One end of a terminal base locks on a 35 mm rail with this sliding part. X counts from the rail's middle, Y forward from its front face, Z across. The rail's lip ends at X 17.5 and is 1 mm thick; the part must snap behind it when pushed on and draw back by about 2 mm. The housing's channel has its roof at Y -1.15 and is 10.4 mm wide. Ledges outside Z ±3.7 support the part at Y -2.55, from X 21 to 43. A chamber above the channel, X 24 to 31.6 and up to Y 0.65, can provide the stops. A coil spring, 3 mm in diameter and 8 mm long when free, works at 6.4 mm against the chamber's wall at X 31.6, with up to 9 N. It must already be in place when the part is laid in sideways. A screwdriver reaches in near X 40. Nothing may pass Y -5.5. Volume: 200,000 a year, used up to 80 °C.

The steel spring supplies the force, so the latch itself need not flex, and a plain PA6 moulding from a two-plate mould will do.

A stem 7 mm wide and 2.4 mm thick ends in a nose at X 15.9, which reaches 1.6 mm behind the lip. Its ramp, at about 45°, lets the rail push it back; a 0.4 mm land keeps the edge from being sharp. Wings 1.2 mm thick and 10.2 mm across slide on the ledges, with 0.2 mm play under the roof.

A cradle 5.5 mm long stands in the 7.6 mm chamber, so its two ends limit the travel to 2.1 mm. The seat in it runs on into the wing and is 6.4 mm long. It holds the spring squeezed during assembly, while the spring's upper part stays free to meet the housing's wall. An eye of 2.4 x 4.2 mm at X 40.5 takes the screwdriver.

The model, in FreeCAD:

```python
"""Rail latch."""

import FreeCAD as App
import Part
from FreeCAD import Vector

WIDTH = 12
WALL = 0.8
PLAY = 0.1
SIDE = WIDTH / 2 - WALL
RAIL = 35.2 / 2
RAIL_SLOT = 1.25
REACH = 1.7
FOOT_W = 7
LATCH_T, WING_T, LATCH_END, STROKE, RAMP, EYE_X, EYE_L, EYE_W = 2.4, 1.2, 44, 2.1, 1.9, 40.5, 2.4, 4.2
COIL_D = 3
COIL_FITTED = 6.4
LAND, STEM_X, CRADLE_X, CRADLE_WALL = 0.4, 21, 24, 1.2
LATCH_Y = -RAIL_SLOT - PLAY
WING_Y, COIL_X = LATCH_Y - WING_T, CRADLE_X + CRADLE_WALL
COIL_END = COIL_X + COIL_FITTED

tip, back = RAIL - REACH, LATCH_Y - LATCH_T
points = [(tip, LATCH_Y), (tip, LATCH_Y - LAND), (tip + RAMP, back), (LATCH_END, back), (LATCH_END, LATCH_Y)]
profile = Part.makePolygon([Vector(x, y, -FOOT_W / 2) for x, y in points + points[:1]])
latch = Part.Face(profile).extrude(Vector(0, 0, FOOT_W))

wing_w = 2 * (SIDE - PLAY)
wings = Part.makeBox(LATCH_END - STEM_X, WING_T, wing_w, Vector(STEM_X, WING_Y, -wing_w / 2))

# the spring's cradle, whose ends are the stops
cradle_w = COIL_D + 2 * (PLAY + CRADLE_WALL)
cradle = Part.makeBox(COIL_END - STROKE - CRADLE_X, COIL_D - 2 * PLAY, cradle_w, Vector(CRADLE_X, WING_Y, -cradle_w / 2))
latch = latch.multiFuse([wings, cradle]).removeSplitter()

# the seat keeps the spring squeezed while the latch is put in
seat_w = COIL_D + 2 * PLAY
seat = Part.makeBox(COIL_FITTED, COIL_D, seat_w, Vector(COIL_X, WING_Y, -seat_w / 2))
eye = Part.makeBox(EYE_L, 4 * LATCH_T, EYE_W, Vector(EYE_X - EYE_L / 2, back - 2 * LATCH_T, -EYE_W / 2))
latch = latch.cut(seat).cut(eye).removeSplitter()

result = latch
Part.show(result)
```
